- Outlet panel in the left rear flank of a pool cleaning robot. Half of the pump's water, about 6 m³/h, leaves through it.
- The jet must press the robot to the floor and push it forward, roughly 3 to 2.
- Datum: distance from the centreline x, y rearward from the front axle, z from the floor; mm.
- It fills a window in a 2.5 mm shell. The front edge runs from (y 81, z 232) to (y 106, z 145); the panel wraps round the tail to x = 100. Its front part is flush with the shell.
- The duct ends at x = 163, between z = 147 and 231. Its rear end leans 55 degrees through (y 134, z 150).
- One screw comes down from above at x = 155, y = 222, z = 232.
- Sunlight and chlorinated water; a colour accent, unpainted.
- 20,000 a year.

Sun and an unpainted colour call for ASA, moulded in the final shade.

Six slots, 6.5 mm wide at 12.5 mm pitch, lean 55 degrees. Deep inside all but the shortest, between x = 164.5 and 172.5, vanes 1.2 mm thick stand at 50 degrees to the outflow and turn the water along the slots, up and aft. The reaction splits as sin 55 to cos 55, or 0.82 to 0.57, close to the 3 to 2 asked for.

The slots widen both ways from the vanes, so that the two mould halves can leave them. The bars between the slots are hollowed to walls of about 1.3 mm, which avoids thick plastic and sink marks. Their frame stops 0.2 mm outside the duct's end and follows its 1 degree draft, so little water escapes behind the shell.

Two hooks at the front edge catch behind the shell's wall, so the single screw at the top is enough. Behind the louvres the skin steps in to a waist.

The part in CadQuery (millimetres):

```python
"""Left tail."""

import math
import cadquery as cq

FROM_ABOVE = cq.Plane.named("XY")
FROM_SIDE = cq.Plane.named("YZ")  # outlines in (y, z) carried along +x
FAR = 400  # beyond the robot, for cutting tools
WALL = 2.5
RIB = 1.3
DRAFT = 1
FINE = 0.6
LEAN = math.tan(math.radians(FINE))
SEAM = 0.2
SCREW = 3.5
BOSS = 7
MID_Y = 115
BELT = (148.5, 0.1)
SHELL = [(*BELT, -79, 186, 330, 4.4), (290, 0, -48, 172, 315, 4.4)]
TAIL = [(152, 0.09, -80, 187.5, 331.5, 4.45), (180, 0.04, -72, 170, 320, 3.9), (201, 0, -68, 158, 315, 3.7), (217, 0, -68, 163, 315, 3.85), (240, 0, -66, 181, 323, 4.4)]
TAIL_SCREW = (155, 222)
TAIL_WINDOW, TAIL_R, TAIL_END = [(81, 232), (FAR, 240), (FAR, 119), (106, 145)], 12, 100
LOUVRE_FIELD = [(101, 228), (200, 229), (200, 150), (125, 150)]
LOUVRES, LOUVRE_PITCH, LOUVRE_W, LOUVRE_ANGLE, LAST_LOUVRE, LOUVRE_STEP = 6, 12.5, 6.5, 55, (127, 150), (142, 150)
VANE_X, VANE_PITCH, VANE_ANGLE, VANE_T = (164.5, 172.5), 13, 50, 1.2  # deep in the slots, they throw the jet up and aft
DUCT_FLOOR = [(66, 202), (112, 147)]
DUCT_TOP = 231
DUCT_MOUTH = 163
DUCT_RAMP = (134, 150)


def tan(degrees):
    return math.tan(math.radians(degrees))


def post(tip, length, d=BOSS):
    """A drafted boss or core pin, from its tip down toward its root."""
    cone = cq.Solid.makeCone(d / 2, d / 2 + LEAN * length, length, cq.Vector(*tip), cq.Vector(0, 0, -1))
    return cq.Workplane(obj=cone)


def pilot(mouth, depth, screw=SCREW):
    """The cored hole for a thread-forming screw, with its lead-in."""
    r = 0.4 * screw + 0.03
    return (
        cq.Workplane("XZ", origin=mouth)
        .polyline([(0, 0), (r + 0.3, 0), (r, -0.5), (r - depth * LEAN, -depth), (0, -depth)])
        .close()
        .revolve(360, (0, 0, 0), (0, 1, 0))
    )


def outline(corners, grow=0, r=0):
    """A flat wire through corners, grown outward, with corners of one radius or each its own."""
    area = sum(a[0] * b[1] - b[0] * a[1] for a, b in zip(corners, [*corners[1:], corners[0]]))
    points = [cq.Vector(x, y, 0) for x, y in corners]
    moved, radii, edges = [], [], []
    for k, here in enumerate(points):
        a, b = (here - points[k - 1]).normalized(), (points[(k + 1) % len(points)] - here).normalized()
        out = (a + b).cross(cq.Vector(0, 0, math.copysign(1, area))) * (1 / (1 + a.dot(b)))
        radius = r[k] if isinstance(r, (list, tuple)) else r
        radius = max(radius + math.copysign(1, a.cross(b).z * area) * grow, 0.3) if radius else 0
        corner, half = here + out * grow, a.getAngle(b) / 2
        reach = radius * math.tan(half)
        moved.append((corner - a * reach, corner + (b - a).normalized() * (radius * (1 / math.cos(half) - 1)), corner + b * reach))
        radii.append(radius)
    for k, (arc, radius) in enumerate(zip(moved, radii)):
        if radius:
            edges.append(cq.Edge.makeThreePointArc(*arc))
        edges.append(cq.Edge.makeLine(arc[2], moved[(k + 1) % len(moved)][0]))
    return cq.Wire.assembleEdges(edges)


def rectangle(w, h, x=0, y=0):
    return [(x - w / 2, y - h / 2), (x + w / 2, y - h / 2), (x + w / 2, y + h / 2), (x - w / 2, y + h / 2)]


def prism(corners, start, end, r=0, grow=0, draft=0, on=FROM_ABOVE, true_at=None):
    """An outline carried from start to end along a plane's normal. It narrows toward the end by the draft, and has its given size at the start or at true_at."""
    grow += 0 if true_at is None else abs(true_at - start) * tan(draft)
    first = outline(corners, grow, r).moved(cq.Location(on) * cq.Location((0, 0, start)))
    if not draft:
        return cq.Workplane(obj=cq.Solid.extrudeLinear(first, [], on.zDir * (end - start)))
    last = outline(corners, grow - abs(end - start) * tan(draft), r).moved(cq.Location(on) * cq.Location((0, 0, end)))
    return cq.Workplane(obj=cq.Solid.makeLoft([first, last], True))


def plan(z, fall, front, half, rear, fullness, inset=0):
    """The body's outline seen from above: a superellipse about MID_Y, on a plane that falls rearward."""
    points = []
    for degrees in range(-90, 91, 10):
        c, s = math.cos(math.radians(degrees)), math.sin(math.radians(degrees))
        deep, reach = rear - MID_Y if s > 0 else MID_Y - front, (abs(c) ** fullness + abs(s) ** fullness) ** (-1 / fullness)
        normal = cq.Vector(abs(c) ** (fullness - 1) / half, math.copysign(abs(s) ** (fullness - 1), s) / deep, 0).normalized()
        y = MID_Y + deep * reach * s - inset * normal.y
        points.append(cq.Vector(half * reach * c - inset * normal.x, y, z - fall * y))
    steps, first, last = list(range(len(points))), cq.Vector(points[1].x, 0, 0), cq.Vector(-points[-2].x, 0, 0)
    right = cq.Edge.makeSpline(points, tangents=[first, last], parameters=steps, scale=False)
    left = cq.Edge.makeSpline([cq.Vector(-p.x, p.y, p.z) for p in points[::-1]], tangents=[last, first], parameters=steps, scale=False)
    return cq.Wire.assembleEdges([right, left])


def hull(rows, inset=0):
    """A body lofted through plans."""
    return cq.Workplane(obj=cq.Solid.makeLoft([plan(*row, inset) for row in rows], len(rows) == 2))


def tail_window(grow=0, start=TAIL_END):
    return prism(TAIL_WINDOW, FAR / 2, start, (TAIL_R, 0, 0, TAIL_R), grow, FINE, FROM_SIDE, 182)


TAIL_SEAT = 232
TAIL_PILOT_L = 16


def slant(point, z):
    """(y, z) on the line through a point that leans as the louvres do."""
    return point[0] + (z - point[1]) / tan(LOUVRE_ANGLE), z


def scoop(inset=0):
    """The waist, which begins with a step behind the louvres."""
    zone = prism([slant(LOUVRE_STEP, 110), slant(LOUVRE_STEP, 250), (FAR, 250), (FAR, 110)], FAR / 2, TAIL_END + 8 - inset, 0, inset, 3, FROM_SIDE, 182)
    between = prism([(0, TAIL[0][0] + 0.5), (FAR, TAIL[0][0] + 0.5 - FAR * TAIL[0][1]), (FAR, TAIL[-1][0] - 0.5), (0, TAIL[-1][0] - 0.5)], 0, FAR, on=FROM_SIDE)
    return zone.intersect(between).cut(hull(TAIL, 1.15 * inset))


def field_front(z, ahead=0):
    """(y, z) on the front edge of the louvres."""
    (top_y, top_z), (foot_y, foot_z) = LOUVRE_FIELD[0], LOUVRE_FIELD[-1]
    return top_y + (foot_y - top_y) * (z - top_z) / (foot_z - top_z) - ahead, z


def louvre_foot(k):
    return LAST_LOUVRE[0] - k * LOUVRE_PITCH / math.sin(math.radians(LOUVRE_ANGLE)), LAST_LOUVRE[1]


def louvre(k, width=LOUVRE_W):
    """The corners (y, z) of the slot that is k from the last."""
    foot_y, foot_z = louvre_foot(k)
    c, s = math.cos(math.radians(LOUVRE_ANGLE)), math.sin(math.radians(LOUVRE_ANGLE))
    corners = LOUVRE_FIELD
    for side in (1, -1):  # trim the field to each long edge of the slot
        room_left = [width / 2 - side * ((z - foot_z) * c - (y - foot_y) * s) for y, z in corners]
        kept = []
        for i, (y, z) in enumerate(corners):
            (last_y, last_z), before, here = corners[i - 1], room_left[i - 1], room_left[i]
            if before * here < 0:
                t = before / (before - here)
                kept.append((last_y + (y - last_y) * t, last_z + (z - last_z) * t))
            if here >= 0:
                kept.append((y, z))
        corners = kept
    return corners


def vanes(k):
    """A slot's vanes, and all that lies outboard of the zigzag through them."""
    c, s = math.cos(math.radians(LOUVRE_ANGLE)), math.sin(math.radians(LOUVRE_ANGLE))
    plane = cq.Plane(origin=(0, *louvre_foot(k)), xDir=(0, c, s), normal=(0, s, -c))
    ends = sorted(plane.toLocalCoords(cq.Vector(0, *at)).x for at in louvre(k))
    (inner, outer), run, half = VANE_X, (VANE_X[1] - VANE_X[0]) * tan(VANE_ANGLE), VANE_T / 2 / math.sin(math.radians(VANE_ANGLE))
    feet = [ends[-3] + 1.5 + n * VANE_PITCH for n in range(int((ends[-2] - ends[-3] - 3 - run) // VANE_PITCH) + 1)]
    zigzag = [(-FAR, inner if feet else outer), *[at for u in feet for at in ((u, inner), (u + run, outer))], (FAR, outer), (FAR, FAR), (-FAR, FAR)]
    blades = [
        prism([(u, inner - half), (u + run, outer - half), (u + run, outer + half), (u, inner + half)], -LOUVRE_PITCH / 2, LOUVRE_PITCH / 2, on=plane)
        for u in feet
    ]
    return blades, prism(zigzag, -LOUVRE_PITCH / 2, LOUVRE_PITCH / 2, on=plane)


def louvre_passage(k):
    """A slot widens both ways from its vanes."""
    blades, outboard_of = vanes(k)
    mouth = prism(louvre(k), 190, DUCT_MOUTH, draft=FINE, on=FROM_SIDE, true_at=180)
    throat = prism(louvre(k), DUCT_MOUTH - 4, VANE_X[1] + 1, draft=FINE, on=FROM_SIDE, true_at=VANE_X[1] + 1)
    passage = mouth.intersect(outboard_of).union(throat.cut(outboard_of))
    for blade in blades:
        passage = passage.cut(blade)
    return passage


def grille():
    """The deep frame and bars of the louvres, which reach in to the duct's mouth."""
    top, foot = DUCT_TOP - SEAM, DUCT_FLOOR[-1][1]
    frame = prism([field_front(top, WALL), slant(DUCT_RAMP, top), slant(DUCT_RAMP, foot), field_front(foot, WALL)], 186, DUCT_MOUTH - 4, 1, draft=FINE, on=FROM_SIDE)
    frame = frame.cut(prism(rectangle(2 * DUCT_MOUTH, 2 * FAR), DUCT_TOP, foot - 1, grow=SEAM, draft=DRAFT))
    for k in range(LOUVRES - 1):
        frame = frame.cut(prism(louvre(k + 0.5, LOUVRE_PITCH - LOUVRE_W - 2 * RIB), DUCT_MOUTH - 4, 186, draft=FINE, on=FROM_SIDE, true_at=VANE_X[0]))
    return frame


TAIL_HOOKS = [(183.1, 99, 170), (179.2, 87, 212)]  # on the wall's face at the panel's front edge


def make_right_tail():
    seat = (*TAIL_SCREW, TAIL_SEAT)
    room = hull(SHELL, WALL).cut(scoop(WALL)).cut(grille()).cut(post(seat, 33))
    for x, y, z in TAIL_HOOKS:
        room = room.cut(prism(rectangle(10, 8, y - 1, z), x - 5, x, draft=-DRAFT, on=FROM_SIDE))

    tail = hull(SHELL).intersect(tail_window(-SEAM, TAIL_END + SEAM)).cut(scoop()).cut(room)
    for x, y, z in TAIL_HOOKS:
        tail = tail.union(prism(rectangle(6, 7, y - 0.5, z), x - 4.9, x - 3.1, on=FROM_SIDE))
    for k in range(LOUVRES):
        tail = tail.cut(louvre_passage(k))
    return tail.cut(pilot(seat, TAIL_PILOT_L))


result = make_right_tail().mirror("YZ")
```
